A robot's column turns a little more than a full circle, and this part ends its travel both ways. It rocks on a fixed level pin, Ø27.6 and 22 mm long between a shoulder and a head. Measured from the pin's centre, two rubber buffers of Ø30 stand 92 mm to either side with their tops 41 mm below. They are 15 mm high and stand on the base's iron top, which is flat out to 124 mm either side of the pin.

A tooth 50 mm wide on the column arrives level from either side, its underside 127 mm above the pin. It must push the part over and come to rest with its middle 15 to 25 mm past the pin, pressing with up to 27 kN. The buffer has to be pressed flat, not on an edge. The hall is dusty, with weld spatter. 300 are needed a year.

The part has to do the same job both ways, so it is a symmetrical three-armed lever: one arm up to the tooth, two wings down to the buffers. All of it lies in one plane, so I cut it by laser from 20 mm S355 plate. That leaves 2 mm of end play on the pin.

Each wing's underside is a straight line 41 mm from the pin's centre. Tilted 28°, it lies flat on its buffer and reaches across all 30 mm of it, on a strip as wide as the plate is thick. At that tilt the upper arm, 157 mm to the centre of its rounded tip, stops the tooth about 20 mm past the pin.

That holds only until the tooth presses hard. Alone under 27 kN, the buffer would get at least 27 × 127 / 92 = 37 kN, nearly 70 MPa on the rubber, and 3 mm of squash already lets the tooth past 25 mm. So each wing has a foot at its end, 110 to 122 mm out from the pin, which lands on the base's iron once the rubber has given about 1.5 mm and stops the tooth at about 23 mm. By then the lever has tilted 0.9° further, and the foot's sole is cut to that angle, so that it lands flat and not on its outer edge. It takes from 27 × 127 / 116 = 30 kN up to 39 kN, as the tooth's edge also pushes down on the leaning arm. That is at most 195 MPa on the sole's 10 × 20 mm, which the iron bears, and it bends the wing to less than 150 MPa.

Hollows of R60 lead from the wings into the upper arm and leave it about 54 mm wide at its root. Bending there reaches about 130 MPa under 27 kN, less than half the yield strength. The Ø28 hole turns freely on the pin.

The part in build123d (millimetres):

```python
"""Stop lever. Tilted either way, one wing lies flat on its buffer, and its foot lands on the iron as the rubber gives. The pin's axis is z, and y is up."""

import math
from build123d import *

BUFFER_D = 30
BUFFER_H = 15
LEVER_Z = 208
LEVER_TILT = 28
LEVER_LENGTH, LEVER_WING, LEVER_END_R, LEVER_T = 157, 92, 15, 20
LEVER_JOURNAL = 28
FRAME_TOP = 152
LEVER_FOOT, LEVER_GIVE = (110, 122), 1.5  # the foot's two sides, from the pin; the rubber's squash as it lands


def polar(radius, angle):
    return radius * math.cos(math.radians(angle)), radius * math.sin(math.radians(angle))


def joined(arcs):
    """The face inside arcs (start, middle, end) that straight lines join; its normal is +z."""
    edges = []
    for (a, middle, b), following in zip(arcs, arcs[1:] + arcs[:1]):
        if (a - b).length > 1e-6:
            edges.append(Edge.make_three_point_arc(a, middle, b))
        edges.append(Edge.make_line(b, following[0]))
    face = Face(Wire(edges))
    return face if face.normal_at().Z > 0 else -face


def tangent(a, b):
    """Angle of the outward normal of the line that runs from circle a to circle b."""
    return math.degrees(math.atan2(b[1] - a[1], b[0] - a[0]) - math.acos((a[2] - b[2]) / math.dist(a[:2], b[:2])))


def belt(circles, inset=0):
    """The outline that runs anticlockwise round circles (x, y, radius); a negative radius is a hollow."""
    arcs = []
    for before, (x, y, r), after in zip(circles[-1:] + circles[:-1], circles, circles[1:] + circles[:1]):
        start, end = tangent(before, (x, y, r)), tangent((x, y, r), after)
        sweep = (end - start) % 360 if r > 0 else -((start - end) % 360)
        arcs.append(tuple(Vector(x, y) + Vector(*polar(r - inset, start + sweep * f)) for f in (0, 0.5, 1)))
    return joined(arcs)


def prism(face, plane, start, end, mode=Mode.ADD):
    extrude(plane.offset(start) * face, end - start, dir=plane.z_dir, mode=mode)


def pierce(holes, thickness, plane=Plane.XY):
    for points, diameter in holes:
        with BuildSketch(plane) as pattern:
            with Locations(*points):
                Circle(diameter / 2)
        extrude(pattern.sketch, thickness, dir=plane.z_dir, mode=Mode.SUBTRACT)


heel = LEVER_Z - FRAME_TOP - BUFFER_H
sole, (inner, outer) = heel + BUFFER_H, LEVER_FOOT
landed = LEVER_TILT + math.degrees(LEVER_GIVE / LEVER_WING)  # the tilt at which the sole lies flat on the iron
waist = (heel + 45, heel + 65, -60)
# one side from the heel up: the foot's hollow and two corners, the wing's end, the waist
side = [*((*tuple(Vector(x, y).rotate(Axis.Z, tilt))[:2], r) for x, y, r, tilt in (
    (inner - 2, -heel - 2, -2, LEVER_TILT), (inner + 1, 1 - sole, 1, landed), (outer - 1, 1 - sole, 1, landed),
    (LEVER_WING + BUFFER_D / 2, LEVER_END_R - heel, LEVER_END_R, LEVER_TILT))), waist]
with BuildPart() as lever:
    prism(belt([(0, 0, heel), *side, (0, LEVER_LENGTH, LEVER_END_R), *((-x, y, r) for x, y, r in side[::-1])]), Plane.XY, 0, LEVER_T)
    pierce([([(0, 0)], LEVER_JOURNAL)], LEVER_T)

result = lever.part
```
